Under the tail of a 100 g flying wing, a removable belly section carries the camera gear, and is where the thrower's fingers hold the aircraft against a 30 N forward pull. With stations aft of the nose and heights above the wear film's face, 0.2 mm under the belly, it meets the fuselage at height 16.8 from station 78 to the tail at 136.5, 26 mm wide, with screws at stations 104.5 (9.9 mm off centre) and 129.5, and takes the battery door's M2 screw at station 77.7, height 3.6. Its rim also carries the two elevon servos, 16 x 8 x 14.5 mm, and closes their pockets from below, in shoulders that are 38 mm wide in all. Each servo turns its elevon's coupler about an axis at height 20.8, which leaves the shoulder 17.7 mm off centre at station 115.8 and is swept back 10.5 degrees. Inside go a camera rolling 45 degrees each way about height 15.2 at station 88, with a 3 mm front bush and a 13.5 x 6.2 x 12.7 mm servo from station 96.1; a curved window of 12 mm radius, 14 mm long; a 14 mm square, 1 W transmitter on a metal saddle at station 117.5; and an 8.6 x 3.7 mm slide switch. It lands on gravel, 100 a year.

Everything in the pod needs its own seat, so it is printed in PA12 with the nests grown into the 0.8 mm shell.

- A bulkhead at the front carries the door's insert, the bush and two stop pins for the camera.
- The servo's bed is open fore and aft. Servo and camera go in as one group behind their place, then slide forward until the pin is in the bush.
- The window's saddle holds it 3 mm above the skid line, and a ramp behind the opening rides over grit.
- Held by friction alone at 0.3, a 30 N pull would need a 50 N pinch. Four ribs on each side, 0.7 mm proud with their steep faces forward, give the fingers an edge.
- Two ribs carry the transmitter's saddle, and three slots behind and under it let the warm air out.
- The switch lies inside the upswept tail, with a small ramp ahead of its knob.

The part in CadQuery (millimetres):

```python
"""Belly pod. Carries the camera, the video transmitter and the main switch, and closes the elevon servos' pockets.

x runs to the right wing, y forward, z up. A station is the distance aft of the nose (y = -station), and z = 0 is the wear film's face, 0.2 under the belly.
"""

import math
import cadquery as cq

SIDES = (1, -1)
WALL = 0.8  # printed nylon shells
PLAY = 0.2  # on each side, between printed pieces that slide
FIT = 0.3  # in all, round a bought part in a printed seat
HALF_WIDTH, WAIST, TAIL_CORNER, TAIL_TIP = 13, 112, 129.5, 136.5
TOP, TOP_FALLS_FROM, TOP_RADIUS = 34, 72, 230  # heights
BELLY = 0.2
UPSWEEP_FROM, UPSWEEP_RADIUS, UPSWEEP_ANGLE = 100, 30, 22
CORNER = 4
TAIL_EDGE = 1.8
INSERT_D = 3
INSERT_HOLE_DEPTH = 3.5
INSERT_BOSS = 5.6
ROOT_X = 14
ROOT_TAIL = 112.5
HINGE_SWEEP = 10.5
WING_Z = 19  # the core's flat underside
ELEVON_NOSE = 1.8
HINGE_GAP = 0.8
SHOULDER_X, SHOULDER_V, SHOULDER_DEPTH = 17.7, (-7.2, 15.1), 6.5
HUB_BORE = 4.9
ELEVON_SERVO, ROLL_SERVO = (16, 8, 14.5, 4.3, 20, 3), (13.5, 6.2, 12.7, 3.1, 16.9, 2.7)
SERVO_LUG = 1
SERVO_PLAY = FIT / 2
SPLINE_D = 2.8
POD_FRONT, POD_SEAM, RIM_LIP = 78, 0.3, 1.2
POD_SCREWS, WELL_D = ((9.9, 104.5), (-9.9, 104.5), (0, 129.5)), 3.2
POD_VENTS, POD_VENT = (120.5, 122.7, 124.9), (8, 1.2)
GRIPS, GRIPS_FROM, GRIP_PITCH, GRIP_PROUD, GRIP_Z = 4, 99, 3, 0.7, (10, 15.6)
ROLL_Z = 15.2
ROLL_SERVO_AT = 96.1
CAMERA_AT = 88
PIVOT_D = 1.5
BUSH_D = 3
BUSH_LENGTH = 1.5
BUSH_SHOULDER = 1
STOP_RADIUS, STOP_ANGLE, STOP_D = 5, 66, 1.2
WINDOW_RADIUS = 12
WINDOW_ANGLE = 78
WINDOW_LENGTH = 14
WINDOW_LAP = 1.3
APERTURE_ANGLE = 70
APERTURE_RAMP = 1.8
TRANSMITTER, TRANSMITTER_AT, TRANSMITTER_Z = 14, 117.5, 11.6
SPREADER = 0.3
SPREADER_LEG = 12.5
SWITCH, SWITCH_AT, SWITCH_KNOB, SWITCH_THROW = (8.6, 3.7, 3.5), 115.5, (1.5, 2), 2  # knob: width, height
DOOR_END = POD_FRONT - POD_SEAM
DOOR_SCREWS = ((-4.5, 18, 7), (0, DOOR_END, 3.6))
DOOR_WELL = 4.4
SCREW_HOLE = 1.6
SCREW_BOSS = 3.4


def sin(angle):
    return math.sin(math.radians(angle))


def cos(angle):
    return math.cos(math.radians(angle))


def tan(angle):
    return math.tan(math.radians(angle))


INNER = HALF_WIDTH - WALL
HINGE_Z = WING_Z + ELEVON_NOSE
HINGE_AT = ROOT_TAIL + (SHOULDER_X - ROOT_X) * tan(HINGE_SWEEP) + (HINGE_GAP + ELEVON_NOSE) / cos(HINGE_SWEEP)
SPLIT_Z = HINGE_Z - ELEVON_SERVO[1] / 2  # the pod's rim carries the elevon servos
BUSH_SEAT = (POD_FRONT + BUSH_SHOULDER, POD_FRONT + BUSH_SHOULDER + BUSH_LENGTH)


def hinge(side):
    """The frame of an elevon's axis: x along it toward the right, y forward, origin on the shoulder's face."""
    return cq.Location((side * SHOULDER_X, -HINGE_AT, HINGE_Z), (0, 0, 1), -side * HINGE_SWEEP)


def block(x, station, z):
    middle = (sum(x) / 2, -sum(station) / 2, sum(z) / 2)
    return cq.Workplane("XY", origin=middle).box(*(abs(b - a) for a, b in (x, station, z)))


def round_y(d, x, station, z):
    return cq.Workplane("XZ", origin=(x, -station[0], z)).circle(d / 2).extrude(station[1] - station[0])


def round_z(d, x, station, z):
    return cq.Workplane("XY", origin=(x, -station, z[0])).circle(d / 2).extrude(z[1] - z[0])


def lead_in(d, at, way, size=0.3):
    """A chamfer at the mouth of a hole that runs from a point along a direction."""
    return cq.Solid.makeCone(d / 2 + size, d / 2, size, cq.Vector(*at), cq.Vector(*way))


def about(middle, size):
    return (middle - size / 2, middle + size / 2)


def profile(corners, half):
    """A prism through (station, z) corners, reaching equally far to both sides."""
    outline = [(-s, z) for s, z in corners]
    return cq.Workplane("YZ", origin=(-half, 0, 0)).polyline(outline).close().extrude(2 * half)


def top_view(corners, z, side=1):
    """An upright prism through (x, station) corners on one side."""
    outline = [(side * x, -s) for x, s in corners]
    return cq.Workplane("XY", origin=(0, 0, z[0])).polyline(outline).close().extrude(z[1] - z[0])


def top_z(station):
    return TOP - TOP_RADIUS + math.sqrt(TOP_RADIUS**2 - max(station - TOP_FALLS_FROM, 0) ** 2)


def belly_z(station):
    aft = max(station - UPSWEEP_FROM, 0)
    curve = min(aft, UPSWEEP_RADIUS * sin(UPSWEEP_ANGLE))
    rise = UPSWEEP_RADIUS - math.sqrt(UPSWEEP_RADIUS**2 - curve**2) + (aft - curve) * tan(UPSWEEP_ANGLE)
    return BELLY + rise


def half_width(station):
    return HALF_WIDTH - max(station - WAIST, 0) * tan(HINGE_SWEEP)


def section(station, half, z0, z1, lower, upper):
    """A rectangle across the fuselage, with one radius below and one above."""
    outline = (
        cq.Sketch()
        .rect(2 * half, z1 - z0)
        .vertices("<Y")
        .fillet(lower)
        .reset()
        .vertices(">Y")
        .fillet(upper)
        .reset()
    )
    return outline.moved(cq.Location((0, (z0 + z1) / 2, station)))


def hull_section(station, inset):
    def square_to(line):
        return inset * math.hypot(1, (line(station + 0.01) - line(station - 0.01)) / 0.02)

    aft = min(max((station - TOP_FALLS_FROM) / (WAIST - TOP_FALLS_FROM), 0), 1)
    upper = CORNER + (TAIL_EDGE - CORNER) * aft
    return section(station, half_width(station) - inset, belly_z(station) + square_to(belly_z), top_z(station) - square_to(top_z), CORNER - inset, upper - inset)


def hull(inset=0):
    """The fuselage's body from where its top begins to fall to the pointed tail, or the room that lies so far inside it."""
    slope = (TAIL_TIP - TAIL_CORNER) / half_width(TAIL_CORNER)
    tip = TAIL_TIP - inset * math.hypot(1, slope)
    bays = []
    for front, rear, steps in ((TOP_FALLS_FROM, WAIST, 10), (WAIST, TAIL_TIP + 1, 3)):
        sections = [hull_section(front + (rear - front) * k / steps, inset) for k in range(steps + 1)]
        bays.append(cq.Workplane("XZ").placeSketch(*sections).loft())
    body = bays[0].union(bays[1])
    for side in SIDES:
        corner = [(0, tip), (HALF_WIDTH, tip - HALF_WIDTH * slope), (HALF_WIDTH, TAIL_TIP + 2), (0, TAIL_TIP + 2)]
        body = body.cut(top_view(corner, (0, TOP), side))
    return body


def shell():
    """Hull and the floors of the shoulders, before the belly pod is parted from them."""
    low = -ELEVON_SERVO[1] / 2 - WALL
    body = hull().cut(hull(WALL))
    for side in SIDES:
        body = body.union(block((-side * SHOULDER_DEPTH, 0), SHOULDER_V, (low, 0)).val().moved(hinge(side)))
    return body


def rim_lip(side, rim, stations):
    """A lip on the rim of the pod or the door, which stands inside the fuselage's wall."""
    inside, high = INNER - PLAY, rim + RIM_LIP
    lip = [(INNER + 0.1, rim - 2.2), (INNER + 0.1, rim), (inside, rim), (inside, high - 0.3), (inside - 0.3, high), (inside - WALL, high), (inside - WALL, rim - 1)]
    return (
        cq.Workplane("XZ", origin=(0, -stations[0], 0))
        .polyline([(side * x, z) for x, z in lip])
        .close()
        .extrude(stations[1] - stations[0])
    )


def switch_place():
    """The main switch's frame: its face lies inside the upswept belly, far from the propeller; z points in."""
    return cq.Location((0, -SWITCH_AT, belly_z(SWITCH_AT)), (1, 0, 0), -UPSWEEP_ANGLE) * cq.Location((0, 0, WALL))


def spreader_way():
    """The room between the tail's walls, down which the heat spreader goes in."""
    corners = [(half_width(station) - WALL, station) for station in (WAIST, WAIST + SPREADER_LEG + 1)]
    return top_view([*corners, *((-x, station) for x, station in corners[::-1])], (TRANSMITTER_Z + 1, SPLIT_Z))


length, width, height, output, _, lug = ROLL_SERVO
pane, aperture = about(CAMERA_AT, WINDOW_LENGTH), about(CAMERA_AT, WINDOW_LENGTH - 2 * WINDOW_LAP)
servo_bed, lug_at = ROLL_Z + output - length, ROLL_SERVO_AT + lug + SERVO_LUG / 2

frames = block(about(0, 30), (POD_FRONT, POD_FRONT + WALL), (0, SPLIT_Z))
# saddle of the window: a frame at each end and a ledge on each side
sill = ROLL_Z - WINDOW_RADIUS * cos(APERTURE_ANGLE)
ledge = ROLL_Z - WINDOW_RADIUS * cos(WINDOW_ANGLE + 2)
frames = (
    frames.union(block(about(0, 30), pane, (0, ledge)))
    .cut(round_y(2 * WINDOW_RADIUS, 0, pane, ROLL_Z))
    .union(profile([(pane[1], 0), (pane[1] + APERTURE_RAMP + WALL, 0), (pane[1], APERTURE_RAMP + WALL)], HALF_WIDTH))
)
# bed and cheeks of the roll servo; it goes in aft, and slides forward until its lug stops and the pin is in the bush
cheeks = (ROLL_SERVO_AT + 1.5, ROLL_SERVO_AT + height - 3)
frames = (
    frames.union(block(about(0, width + 2 * (SERVO_PLAY + WALL)), cheeks, (0, ROLL_Z - 6)))
    .cut(block(about(0, width + 2 * SERVO_PLAY), cheeks, (servo_bed, ROLL_Z)))
    .cut(block(about(0, width + 2 * SERVO_PLAY), (lug_at - SERVO_LUG / 2, cheeks[1] - 1), (0, ROLL_Z)))
)
# two ribs carry the transmitter's heat spreader; the air runs between them to the outlets
for side in SIDES:
    frames = frames.union(block(about(side * TRANSMITTER / 2, WALL), about(TRANSMITTER_AT, TRANSMITTER - 2), (0, TRANSMITTER_Z - SPREADER)))
for x, station in POD_SCREWS:
    frames = frames.union(round_z(WELL_D + 2 * WALL, x, station, (0, SPLIT_Z)))
    if x:
        frames = frames.union(block((x, math.copysign(HALF_WIDTH, x)), about(station, WELL_D + 2 * WALL), (0, SPLIT_Z)))
frames = frames.intersect(hull(WALL / 2))

pod = (
    shell()
    .intersect(block(about(0, 50), (POD_FRONT, TAIL_TIP + 1), (-1, SPLIT_Z)))
    .cut(spreader_way())
    .union(frames)
)
# the window lies 3 above the skid, and the ramp behind it rides over grit
ramp = [(aperture[0], -1), (aperture[0], sill), (aperture[1], sill), (aperture[1], BELLY + APERTURE_RAMP), (aperture[1] + BELLY + APERTURE_RAMP + 1, -1)]
pod = pod.cut(profile(ramp, HALF_WIDTH + 1))

# nest of the switch, the slot of its knob, and a ramp ahead that keeps the ground off it
(long, wide, _), (knob, proud) = SWITCH, SWITCH_KNOB
nest = block(about(0, long + FIT + 2 * WALL), about(0, wide + FIT + 2 * WALL), (-WALL / 2, 1.2))
seat = block(about(0, long + FIT), about(0, wide + FIT), (0, 1.2))
slot = block(about(0, knob + SWITCH_THROW + 4 * PLAY), about(0, knob + 4 * PLAY), (-WALL - 1, 0))
guard = [(-1.5 * knob, -WALL / 2), (-1.5 * knob, -proud), (-2 * knob, -proud), (-4.5 * knob, -WALL / 2)]
pod = (
    pod.union(nest.val().moved(switch_place()))
    .cut(seat.val().moved(switch_place()))
    .cut(slot.val().moved(switch_place()))
    .union(profile(guard, knob + SWITCH_THROW / 2).val().moved(switch_place()))
)

# the bulkhead carries the door's rear end, and the cradle's front bearing and its two stops
x, station, z = DOOR_SCREWS[1]
pod = (
    pod.cut(round_z(DOOR_WELL + 2 * (WALL + PLAY), x, station, (0, z)))
    # takes the insert of a door screw from below; its hole is blind
    .union(round_z(INSERT_BOSS, x, station, (z, z + INSERT_HOLE_DEPTH + WALL)))
    .cut(round_z(INSERT_D, x, station, (z, z + INSERT_HOLE_DEPTH)))
    .union(round_y(BUSH_D + 2 * WALL + FIT, 0, (POD_FRONT, BUSH_SEAT[1]), ROLL_Z))
    .cut(round_y(BUSH_D + FIT, 0, BUSH_SEAT, ROLL_Z))
    .cut(round_y(PIVOT_D + 3 * PLAY, 0, (BUSH_SEAT[0] - FIT, BUSH_SEAT[0]), ROLL_Z))
    .cut(lead_in(BUSH_D + FIT, (0, -BUSH_SEAT[1], ROLL_Z), (0, 1, 0)))
)
for side in SIDES:
    pod = pod.union(round_y(STOP_D, side * STOP_RADIUS * sin(STOP_ANGLE), (POD_FRONT, BUSH_SEAT[1] + 1.2), ROLL_Z - STOP_RADIUS * cos(STOP_ANGLE)))
    # ribs by which the tail is held against the slingshot; their steep faces look forward
    for station in (GRIPS_FROM + k * GRIP_PITCH for k in range(GRIPS)):
        rib = [(INNER + 0.1, station), (HALF_WIDTH + GRIP_PROUD, station), (HALF_WIDTH + GRIP_PROUD, station + WALL), (HALF_WIDTH - 0.1, station + 3 * WALL), (INNER + 0.1, station + 3 * WALL)]
        pod = pod.union(top_view(rib, GRIP_Z, side))
    pod = pod.union(rim_lip(side, SPLIT_Z, (pane[1] + 1.2, POD_SCREWS[0][1] - SCREW_BOSS / 2)))
    # closes the slot under the coupler's bore
    closer = block((-side * WALL, 0), about(0, SPLINE_D), (SPLIT_Z - HINGE_Z, -HUB_BORE / 2))
    pod = pod.union(closer.val().moved(hinge(side)))
for x, station in POD_SCREWS:
    pod = pod.cut(round_z(WELL_D, x, station, (-1, SPLIT_Z - WALL)))
    pod = pod.cut(round_z(SCREW_HOLE, x, station, (SPLIT_Z - WALL, SPLIT_Z)))
# outlets of the cooling air
vents = (
    cq.Workplane("XY")
    .pushPoints([(0, -station) for station in POD_VENTS])
    .slot2D(*POD_VENT)
    .extrude(TRANSMITTER_Z)
)
pod = pod.cut(vents)

result = pod
```
